The skin of a round robot has a slot through which a laser scanner looks forward over 240 degrees. A cover above the scanner must hide the wiring from anyone looking in. Depths are from the underside of the deck overhead: the slot's upper edge is at 42 mm and the scanner's spinning top at 48, which nothing may touch. The skin's inside has a radius of 248 mm. The cover reaches back to 40 mm ahead of the robot's centre, where an upright sheet ends 42.5 mm down. Two posts, 14 mm across flats, come through 139 mm ahead of the centre and 52 to each side. It carries only itself; 200 a year.

This is a flat piece, so it needs only a laser and a powder coat. It is a segment of a circle of 245.5 mm radius, 2.5 mm inside the skin, cut off straight 40 mm ahead of the centre.

Its underside lies level with the slot's upper edge, which leaves 6 mm above the scanner and 0.5 mm over the upright sheet.

Three M4 screws hold it to 40 mm spacers under the deck, through 4.5 mm holes: one near the front edge on the centre line, and one on each side, 152 mm ahead and 171 out. The rear edge overhangs the side screws by 112 mm. Under its own 0.4 kg, 2 mm of 5052 may sag there by some tenths of a millimetre; at worst it comes to rest on the upright sheet.

Two 19 mm holes pass the posts, which measure 16.2 mm over their corners.

The model, in CadQuery:

```python
"""Slot ceiling. The front is -x, and x = y = 0 is the robot's centre; z = 0 is the cover's underside, 42 mm below the deck's, and z points up."""

import cadquery as cq


def both(*spots):
    """Each spot on the left, and its twin on the right."""
    return [(x, side * y) for side in SIDES for x, y in spots]


SIDES = (-1, 1)
CLEAR = {3: 3.4, 4: 4.5, 5: 5.5, 6: 6.6, 10: 11}
R, SKIN_T = 250, 2
R_IN = R - SKIN_T
SLOT_X = -40
SHELL_PLAY = 2.5
PLATE_R = R_IN - SHELL_PLAY
LIDAR_STANDOFFS, STANDOFF_HOLE = both((-139, 52)), 19  # they prop the front deck, behind the lidar's 240 degrees: 300 N there takes under 1 mm of the 6 above its head
SLOT_T = 2
SLOT_CEILING_SPACERS = both((-152, 171)) + [(-231, 0)]


front = (
    cq.Workplane("XY")
    .box(R, 2 * R, SLOT_T, centered=(False, True, False))
    .translate((SLOT_X - R, 0, 0))
)

ceiling = (
    cq.Workplane("XY")
    .circle(PLATE_R)
    .extrude(SLOT_T)
    .intersect(front)
    .faces(">Z")
    .workplane(origin=(0, 0, 0))
    .pushPoints(SLOT_CEILING_SPACERS)
    .hole(CLEAR[4])
    .pushPoints(LIDAR_STANDOFFS)
    .hole(STANDOFF_HOLE)
)

result = ceiling
```
